- Closes one side of a robot's upper arm. The same piece must fit both sides: one hides a belt drive, the other cables.
- Datum: the elbow's axis on the flat seat; the motor's axis is 136.5 mm away along u.
- The seat is rounded to 48 mm radius about the elbow and 45 mm about the motor.
- M3 threads, 7 mm deep, at u = -18 (v = ±40.5), 48 and 116 (v = ±39.5).
- Pulleys and shaft ends stand 8.2 mm above the seat, within 20 mm of the line between the axes.
- A sterile drape slides over the outside, and it is wiped with disinfectant. No load but handling.
- 120 a year, two per robot.

The pulleys set the depth. They stand 8.2 mm proud, so the hollow is 9.3 mm deep and leaves 1.1 mm of air. With a 2.2 mm skin over it, the crown comes to 11.5 mm. The hollow is 58 mm wide, which clears belt and pulleys with at least 9 mm each side.

Outside the hollow the cover stays solid, but for a 2 mm recess round both axes. That gives the six screws firm ground: their heads sink to 4 mm above the seat, below the crown. At the elbow's end, where the rim slopes, cap heads would stand about 1.5 mm out of it, and their edges could tear the sterile drape. So all six are button screws, ISO 7380 M3x10: their heads are 1.65 mm high, end 5.65 mm above the seat and lie wholly under the slope. The rim rounds in by 7.4 mm, so that the drape slides over it.

The outline and the screw pattern are symmetric about the line between the axes, so one piece serves both sides. At 120 a year an injection mould isn't worth buying. It is printed in ASA, sanded and painted, which also closes the layer lines for wiping.

The part in FreeCAD (millimetres):

```python
"""Upper arm cover."""

import math
import FreeCAD as App
import Part
from FreeCAD import Vector


def mirrored(half):
    """The corners of an outline that is symmetric about its first axis, from those of its lower half."""
    return [*half, *((x, -y) for x, y in reversed(half))]


CLEAR = 3.4
HEAD_ROOM = 6.2
MOTOR_FLANGE = 74
GEAR_FLANGE = 80
TEETH = (30, 36)
BELT_LENGTH = 372
BELT_WAY = 50
BELT_PITCH = 3
ELBOW_BELT = (BELT_LENGTH - sum(TEETH) / 2 * BELT_PITCH) / 2  # centre distance
ELBOW_RADIUS = 48
ELBOW_CROWN = 11.5
COVER_WALL = 2.2
COVER_SCREW_SEAT = 4  # for button screws ISO 7380 M3x10: cap heads would stand out of the rim
POD_RADIUS = 45
UPPER_COVER_SCREWS = mirrored([(-18, -40.5), (48, -39.5), (116, -39.5)])


def link(centres, radius_a, radius_b, z=0):
    """Two round ends and their common tangents."""
    flare = math.acos((radius_a - radius_b) / centres)

    def polar(radius, angle, x):
        return Vector(x + radius * math.cos(angle), radius * math.sin(angle), z)

    end_a = [polar(radius_a, angle, 0) for angle in (flare, math.pi, -flare)]
    end_b = [polar(radius_b, angle, centres) for angle in (-flare, 0, flare)]
    return Part.Wire([
        Part.Arc(*end_a).toShape(),
        Part.LineSegment(end_a[2], end_b[0]).toShape(),
        Part.Arc(*end_b).toShape(),
        Part.LineSegment(end_b[2], end_a[0]).toShape(),
    ])


def pillow(start, end, spread):
    """A cushion from the pod's outline at start to its crown at end; the edge rounds in by 0.83 of spread."""
    turns = [math.radians(a) for a in (0, 16, 32, 48, 64, 80)]
    sections = []
    for t in turns:
        inside = spread * (1 - math.cos(t))
        z = start + (end - start) * math.sin(t) / math.sin(turns[-1])
        sections.append(link(ELBOW_BELT, ELBOW_RADIUS - inside, POD_RADIUS - inside, z))
    return Part.makeLoft(sections, True, False, False, 8)


cover = pillow(0, ELBOW_CROWN, 9)

# Room for a reducer's flange, a motor's, and the belt between them
belt_radius = BELT_WAY / 2 + 4
cuts = [
    Part.makeCylinder(GEAR_FLANGE / 2, 2),
    Part.makeCylinder((MOTOR_FLANGE + 2) / 2, 2, Vector(ELBOW_BELT, 0, 0)),
    Part.Face(link(ELBOW_BELT, belt_radius, belt_radius)).extrude(Vector(0, 0, ELBOW_CROWN - COVER_WALL)),
]
for cutter in cuts:
    cover = cover.cut(cutter)

for x, y in UPPER_COVER_SCREWS:
    cover = cover.cut(Part.makeCylinder(HEAD_ROOM / 2, ELBOW_CROWN - COVER_SCREW_SEAT, Vector(x, y, COVER_SCREW_SEAT)))
    cover = cover.cut(Part.makeCylinder(CLEAR / 2, ELBOW_CROWN + 1, Vector(x, y, -1)))

result = cover.removeSplitter()
Part.show(result)
```
